Upper half of a flyer's steering unit, which also carries a tail set by hand. Datum: steering pivot axis, at the level of the spine's underside; y forward, z up; mm.

- Spine: 1.96 wide, 1.98 high, ending at y 4.8.
- Pivot pin 1.0, top at z 2.3; gear pin 0.8 at y 9.6, top just below z 0.
- Lower half: two 1.0 tenons, 1.6 long, at x ±3.1, y −0.6, with shoulders at z −0.6.
- Steering lever: stem 1.6 wide pointing rearward, z −1.8 to −2.7. Stop it at 25° each way; 1.5 mN m.
- Tail axis along x at y 7.3, z 3.8. Tail hub: two springy cheeks 1.3 apart and 0.85 thick, 1.1 eyes, ridges at about 3.8 radius with 55° flanks. Its heels stop on a face 1.2 below the axis.
- Tail holds at five angles, 37.5° to 67.5° above the rear, against 8 mN m.
- 20,000 a year.

Keeping spine, pins, stops and tail axis in one PA6 moulding fixes their positions to each other. It parts on its middle plane, with slides for the spine's socket and for the seats below.

The socket has 0.6 mm walls and grips the spine over 6.5 mm. Two lugs, 1.6 mm thick, take the tenons.

The lever's stops are 1.2 mm posts, 3.2 mm from the pivot. To meet a 1.6 mm stem at 25° they stand at 25 + asin(1.4 / 3.2) = 50.9° from the middle.

The tail turns on a moulded axle, 1.0 mm thick and 3.4 long. It is bevelled on the side the tail comes from, so that it spreads the cheeks. From its middle rises an arc of 4.7 mm radius and 1.1 thick, with 0.1 mm to each cheek. Each face has five notches, 7.5° apart and 0.22 mm deep, which leave 0.66 mm between them. They hold about 9 mN m by estimate, a thin margin that needs a test.

The model, in build123d:

```python
"""Bridge. Socket for the spine, upper pin seats, the lever's stops, and the tail's axle and notched arc.

y forward, z up. The origin lies 66.8 ahead of the brief's datum and 4.6 above it.
"""

from math import asin, cos, degrees, radians, sin, tan
from build123d import *

WALL = 0.6                         # nylon and elastomer mouldings
GLUE = 0.04                        # glued seats, on the diameter
END_PLAY = 0.1
LEAD_IN = 0.25                     # at the mouths of bores, where no other is given
SUN_TEETH = 9
DOWEL_D = 0.8
DECK_Z = -4.6                                    # underside of the spine
SPINE, SPINE_END = 2, -62
PIVOT_Y = -66.8
STEER = 25
STEER_MODULE = 0.25
RACK_TEETH = 68
WHEEL_Y = PIVOT_Y + STEER_MODULE * (SUN_TEETH + RACK_TEETH) / 2
BRIDGE_BOTTOM, BRIDGE_TOP, BRIDGE_FRONT = DECK_Z - WALL, DECK_Z + SPINE + WALL, -55.5
GEAR_T = 0.9
WHEEL_Z = BRIDGE_BOTTOM - END_PLAY               # top faces
LEVER_Z = WHEEL_Z - GEAR_T - 2 * END_PLAY
PIVOT_D = 1
STEM_W, STOP_D, STOP_R = 1.6, 1.2, 3.2           # the end stops
PILLAR_X = 3.1
PILLAR_Y = PIVOT_Y - 0.6
TENON_D = 1
LUG_T = 1.6
STOP_ANGLE = STEER + degrees(asin((STEM_W + STOP_D) / 2 / STOP_R))
TAIL_Y, TAIL_Z, TAIL_ANGLE = -59.5, -0.8, 45
NOTCHES = 5
NOTCH_STEP = 7.5
NOTCH_R = 3.8
NOTCH_DEPTH = 0.22
NOTCH_FLANK = 55
TAIL_LOW = TAIL_ANGLE - NOTCH_STEP               # lowest and highest setting, above the rear
TAIL_HIGH = TAIL_LOW + NOTCH_STEP * (NOTCHES - 1)
ARC_R, ARC_T, AXLE_D, AXLE_L = 4.7, 1.1, 1, 3.4
AXLE_BEVEL = 0.7
RIDGE_RAMP = 0.6
SLOT = ARC_T + 2 * END_PLAY
START = (Align.CENTER, Align.CENTER, Align.MIN)
SIDES = (1, -1)
UP = (0, 0, 1)


def polar(r, angle):
    return r * cos(radians(angle)), r * sin(radians(angle))


def across(y):
    """The plane of x and z at y; it extrudes rearward."""
    return Plane.XZ.offset(-y)


def level(z):
    return Plane.XY.offset(z)


def funnel(at, way, d, lead=LEAD_IN):
    """The lead-in of a bore that starts there and runs that way."""
    return Solid.make_cone(d / 2 + lead, d / 2 - 0.01, lead + 0.01, Plane(at, z_dir=way))


PILLARS = [(s * PILLAR_X, PILLAR_Y) for s in SIDES]
STOPS = [(s * STOP_R * sin(radians(STOP_ANGLE)), PIVOT_Y - STOP_R * cos(radians(STOP_ANGLE))) for s in SIDES]


def vee(side, angle, start, end, deeper=0.0):
    """A ridge along a radius of the tail's pivot, from a cheek into the arc's face."""
    out, tip = Vector(0, *polar(1, 180 - angle)), ARC_T / 2 - NOTCH_DEPTH - deeper
    half = (SLOT / 2 - tip) * tan(radians(NOTCH_FLANK))
    with BuildPart() as ridge:
        with BuildSketch(Plane(out * start, x_dir=(side, 0, 0), z_dir=out)):
            Polygon((tip, 0), (SLOT / 2, -half), (SLOT / 2, half), align=None)
        extrude(amount=end - start)
    return ridge.part


notches = [vee(s, TAIL_LOW + k * NOTCH_STEP, NOTCH_R - RIDGE_RAMP - 0.2, ARC_R + 0.1) for s in SIDES for k in range(NOTCHES)]
pivot = Plane.YZ.shift_origin((0, TAIL_Y, TAIL_Z))
floor = BRIDGE_TOP - TAIL_Z - 0.2
with BuildPart() as bridge:
    with BuildSketch(across(BRIDGE_FRONT)):
        with Locations((0, DECK_Z + SPINE / 2)):
            RectangleRounded(SPINE + 2 * WALL, SPINE + 2 * WALL, 0.4)
    extrude(amount=BRIDGE_FRONT - SPINE_END + WALL)
    with BuildSketch(level(BRIDGE_BOTTOM)):
        with Locations((0, PIVOT_Y)):
            Circle(1.3)
            Rectangle(1.2, SPINE_END - PIVOT_Y, align=(Align.CENTER, Align.MIN))
    extrude(amount=BRIDGE_TOP - BRIDGE_BOTTOM)
    with BuildSketch(level(BRIDGE_BOTTOM)):
        for x, y in STOPS:
            SlotCenterPoint((x / 2, (y + PIVOT_Y) / 2), (x, y), STOP_D + 0.2)
        for x, y in PILLARS:
            SlotCenterPoint((x / 2, (y + PIVOT_Y) / 2), (x, y), TENON_D + 2 * WALL)
    extrude(amount=LUG_T)
    with BuildSketch(level(BRIDGE_BOTTOM)):
        with Locations(STOPS):
            Circle(STOP_D / 2)
    extrude(amount=LEVER_Z - GEAR_T - BRIDGE_BOTTOM)
    with BuildSketch(pivot):
        Polygon((1, floor), (1, 0), polar(1, 80), polar(2 * ARC_R, 180 - TAIL_HIGH - NOTCH_STEP - 2), (-2 * ARC_R, floor), align=None)
        Circle(ARC_R, mode=Mode.INTERSECT)
        Circle(1.05)
        Polygon((-1.9, -0.5), (-1.7, 0.6), (-2.6, 0.9), (-3.7, -0.5), align=None, mode=Mode.SUBTRACT)
    extrude(amount=ARC_T / 2, both=True)
    with Locations(pivot.origin):
        add(notches, mode=Mode.SUBTRACT)
    with BuildSketch(pivot):
        Circle(AXLE_D / 2)
    extrude(amount=AXLE_L / 2, both=True)
    with BuildSketch(Plane(Pos(pivot.origin) * Rot(-TAIL_ANGLE, 0, 0))):                # bevels on the side that the tail comes from
        for s in SIDES:
            Polygon(*[(s * x, y) for x, y in ((AXLE_L / 2, 0.1), (AXLE_L / 2 - AXLE_BEVEL, -AXLE_D / 2 - 0.01), (AXLE_L / 2, -AXLE_D / 2 - 0.01))][::s], align=None)
    extrude(amount=AXLE_D / 2 + 0.01, both=True, mode=Mode.SUBTRACT)
    with BuildSketch(across(BRIDGE_FRONT)):
        with Locations((0, DECK_Z + SPINE / 2)):
            Rectangle(SPINE, SPINE)
    extrude(amount=BRIDGE_FRONT - SPINE_END, mode=Mode.SUBTRACT)
    for y, d, top in ((WHEEL_Y, DOWEL_D, DECK_Z), (PIVOT_Y, PIVOT_D, BRIDGE_TOP)):
        with Locations((0, y, BRIDGE_BOTTOM)):
            Cylinder((d + GLUE) / 2, top - BRIDGE_BOTTOM, align=START, mode=Mode.SUBTRACT)
        add(funnel((0, y, BRIDGE_BOTTOM), UP, d + GLUE, 0.1), mode=Mode.SUBTRACT)
    with Locations([(x, y, BRIDGE_BOTTOM) for x, y in PILLARS]):
        Cylinder((TENON_D + GLUE) / 2, LUG_T, align=START, mode=Mode.SUBTRACT)

result = bridge.part
```
